The vanes of a small air motor sweep the inside of this piece at up to 12,000 rpm. The rotor turns on the housing's axis; it is 34.8 mm across and 17.94 mm long, and has five slots 9.4 mm deep with phenolic vanes 9.3 mm wide. It runs clockwise seen from above and should come closest to the wall on the +x side. End plates are clamped on both faces, and a 3 mm spring pin at x = 20.8 lines them up. The piece slides into a 50 mm aluminium bore. Oiled air at 0.6 MPa arrives through the housing at -42 degrees from +x, 12 to 13 mm above the lower face; the exhaust duct opens near +40 degrees at the same height. The motor may use 0.3 m³/min of free air, and nothing else limits its speed. 600 are needed yearly.

The bore is 40 mm, set 2.5 mm toward -x. This leaves 0.1 mm to the rotor at the sealing line and 5.1 mm opposite, where a vane still has about 4.2 mm in its slot. The length is 18 mm, for 0.06 mm of end play.

Vanes rub the bore all day, so the piece is turned from 42CrMo4, hardened, and ground in the bore, on both faces and on the outside, which has only 0.02 mm of play in the housing.

Air enters through a 2 mm jet. At 0.6 MPa a perfect hole of that size passes about 0.26 m³/min, which starves the motor as it speeds up and so limits it. The jet opens into a shallow pocket in the bore. One 25 mm disc cutter makes both this pocket and the long exhaust slot, 7 mm high, which leads round to the duct.

An O-ring groove near the lower end seals the outside. It leaves 1.3 mm of wall on the thin side, where the bore comes nearest.

The model, in CadQuery:

```python
"""Motor cylinder."""

import math
import cadquery as cq

BREAK = 0.4  # chamfer on the outer edge of each end face
MOTOR_D = 50
MOTOR_FIT = 0.02
MOTOR_BORE, MOTOR_OFFSET, MOTOR_L = 40, 2.5, 18
PIN_D = 3
PIN_R = 20.8
INLET_ANGLE, INLET_Z = -42, 12.3  # angles from the sealing line on +x; it runs clockwise
INLET_D = 2  # metering jet: it passes 0.21 m3/min at most, which holds the free speed to 11,000 rpm
PORT_CUTTER_D, PORT_H, PORT_Z = 25, 7, 8  # the inlet pocket and exhaust slot are cut with one disc
POCKET_ANGLE, POCKET_R = INLET_ANGLE, 7  # where that disc stands for the inlet pocket
EXHAUST_FROM, EXHAUST_TO, EXHAUST_R = 50, 135, 29.5  # and its path for the exhaust slot
SIDE_GROOVE_D = 47.6
SIDE_GROOVE_W = 2
SIDE_GROOVE_Z = 2.5


def polar(r, angle):
    return r * math.cos(math.radians(angle)), r * math.sin(math.radians(angle))


MOTOR_R = (MOTOR_D - MOTOR_FIT) / 2

side_groove = (
    cq.Workplane("XY", origin=(0, 0, SIDE_GROOVE_Z))
    .circle(MOTOR_D)
    .circle(SIDE_GROOVE_D / 2)
    .extrude(SIDE_GROOVE_W)
)
bore = cq.Workplane("XY").center(-MOTOR_OFFSET, 0).circle(MOTOR_BORE / 2).extrude(MOTOR_L)
pin_hole = cq.Workplane("XY").center(PIN_R, 0).circle(PIN_D / 2).extrude(MOTOR_L)

inlet_pocket = (
    cq.Workplane("XY", origin=(0, 0, PORT_Z))
    .center(*polar(POCKET_R, POCKET_ANGLE))
    .circle(PORT_CUTTER_D / 2)
    .extrude(PORT_H)
)

slot_inner = EXHAUST_R - PORT_CUTTER_D / 2
slot_outer = EXHAUST_R + PORT_CUTTER_D / 2
exhaust_slot = (
    cq.Workplane("XY", origin=(0, 0, PORT_Z))
    .moveTo(*polar(slot_inner, EXHAUST_FROM))
    .threePointArc(
        polar(slot_inner, (EXHAUST_FROM + EXHAUST_TO) / 2), polar(slot_inner, EXHAUST_TO)
    )
    .tangentArcPoint(polar(slot_outer, EXHAUST_TO), relative=False)
    .threePointArc(
        polar(slot_outer, (EXHAUST_FROM + EXHAUST_TO) / 2), polar(slot_outer, EXHAUST_FROM)
    )
    .tangentArcPoint(polar(slot_inner, EXHAUST_FROM), relative=False)
    .close()
    .extrude(PORT_H)
)

inlet = (
    cq.Workplane(cq.Plane((0, 0, INLET_Z), (0, 0, 1), (*polar(1, INLET_ANGLE), 0)))
    .circle(INLET_D / 2)
    .extrude(MOTOR_D)
)

result = (
    cq.Workplane("XY")
    .circle(MOTOR_R)
    .extrude(MOTOR_L)
    .edges("%CIRCLE")
    .chamfer(BREAK)
    .cut(side_groove)
    .cut(bore)
    .cut(pin_hole)
    .cut(inlet_pocket)
    .cut(exhaust_slot)
    .cut(inlet)
)
```
